A toothed belt (HTD 5M, 9 mm wide) drives a robot's wrist shaft at two thirds of the speed of a motor pulley with 24 teeth, whose only flange is on the inner side. The shaft ends in a 32 mm head with a pilot 14 mm across and 2.5 mm long, and four M3 threads on a 24 mm circle. Measured inward from the head's face, the belt's middle lies at 5 mm, the shaft's outer bearing at 7.5 mm, a fixed 34 mm nose round it starts at 5 mm, and a fixed 93 mm flange at 11.5 mm. A cover leaves 3.3 mm beyond the pilot. The shaft turns at up to 3,430 rpm and takes about 2 N m. One per arm, 150 a year.

Two thirds of the speed means 36 teeth, which gives 56.2 mm over them. Two newton metres then pull the belt with about 70 N.

The belt has to run round the fixed nose, so the pulley is a cup. A 2.5 mm floor lies on the shaft's head, and the toothed rim reaches back over the nose with 2 mm of air. That puts the belt's middle only 2.5 mm from the bearing, and the shaft hardly bends. The rim ends 1 mm before the fixed flange.

The floor is centred on the 14 mm pilot and held by four M3 screws, whose low heads fit under the cover. The teeth are 11 mm wide for a 9 mm belt. One flange, on the outer side, is enough, since the motor pulley guards the inner side.

It is turned from 6061, its grooves are milled, and anodising hardens them against wear.

The model, in CadQuery:

```python
"""J5 pulley. Z runs inward from where the teeth meet the flange; the face of the shaft's head is at z = 0.5."""

import math
import cadquery as cq


def polar(radius, angle):
    return radius * math.cos(math.radians(angle)), radius * math.sin(math.radians(angle))


CLEARANCE = {3: 3.4, 4: 4.5, 5: 5.5, 6: 6.6, 8: 9, 10: 11}
BELT_PITCH = 5
BELT_LINE = 0.57
PULLEY_FACE = 11
GROOVE_R, GROOVE_DEPTH, GROOVE_FLARE, GROOVE_TIP = 1.6, 2.2, 7, 0.5  # ISO 13050 H5M: root radius, depth, flank angle, tip radius
J5_TEETH = 36


def pulley_d(teeth):
    return teeth * BELT_PITCH / math.pi - 2 * BELT_LINE


START = -2
FLANGE_R = 61 / 2
BORE_R, BORE_END = 14 / 2, 0.5
CUP_R = 38 / 2  # a cup, which brings the belt over its bearing
CHAMFER = 0.3
J5_PULLEY_RING = (24, 4, 3, 45)


def turn():
    """The flanged cup, with its outer corners chamfered."""
    r, c = pulley_d(J5_TEETH) / 2, CHAMFER
    outside = [
        (FLANGE_R - c, START), (FLANGE_R, START + c),
        (FLANGE_R, -c), (FLANGE_R - c, 0),
        (r, 0), (r, PULLEY_FACE - c), (r - c, PULLEY_FACE),
    ]
    inside = [
        (BORE_R + c, START), (BORE_R, START + c),
        (BORE_R, BORE_END - c), (BORE_R + c, BORE_END),
        (CUP_R, BORE_END), (CUP_R, PULLEY_FACE - c), (CUP_R + c, PULLEY_FACE),
    ]
    return cq.Workplane("XZ").polyline(outside + inside[::-1]).close().revolve(360, (0, 0, 0), (0, 1, 0))


def clear_ring(pattern):
    circle, count, thread, first = pattern
    return (
        cq.Workplane("XY", origin=(0, 0, START))
        .polarArray(circle / 2, first, 360, count)
        .circle(CLEARANCE[thread] / 2)
        .extrude(BORE_END - START + 1)
    )


def groove_form(teeth):
    """The +y half of the belt groove on +X: the centres of its root and tip radii, and the normal of the flank between them."""
    r = pulley_d(teeth) / 2
    root = cq.Vector(r - GROOVE_DEPTH + GROOVE_R, 0)
    along, normal = cq.Vector(*polar(1, GROOVE_FLARE)), cq.Vector(*polar(1, GROOVE_FLARE + 90))
    beside = root + normal * (GROOVE_R + GROOVE_TIP)
    flank = math.sqrt((r - GROOVE_TIP) ** 2 - beside.dot(normal) ** 2) - beside.dot(along)
    return root, beside + along * flank, normal


def belt_grooves(teeth):
    root, tip, normal = groove_form(teeth)
    out = cq.Vector(*polar(1, math.degrees(math.atan2(tip.y, tip.x)) - 8))
    points = [
        root + normal * GROOVE_R,
        tip - normal * GROOVE_TIP,
        tip + (out - normal).normalized() * GROOVE_TIP,
        tip + out * GROOVE_TIP,
        tip + out * 2,
    ]
    left = [(p.x, p.y) for p in points]
    right = [(x, -y) for x, y in left]
    groove = (
        cq.Workplane("XY")
        .moveTo(*left[0])
        .threePointArc((root.x - GROOVE_R, 0), right[0])
        .lineTo(*right[1])
        .threePointArc(right[2], right[3])
        .lineTo(*right[4])
        .lineTo(*left[4])
        .lineTo(*left[3])
        .threePointArc(left[2], left[1])
        .close()
        .extrude(PULLEY_FACE)
        .val()
    )
    grooves = [groove.rotate(cq.Vector(0, 0, 0), cq.Vector(0, 0, 1), 360 * k / teeth) for k in range(teeth)]
    return cq.Workplane(obj=cq.Compound.makeCompound(grooves))


pulley = turn().cut(clear_ring(J5_PULLEY_RING)).cut(belt_grooves(J5_TEETH))

result = pulley
```
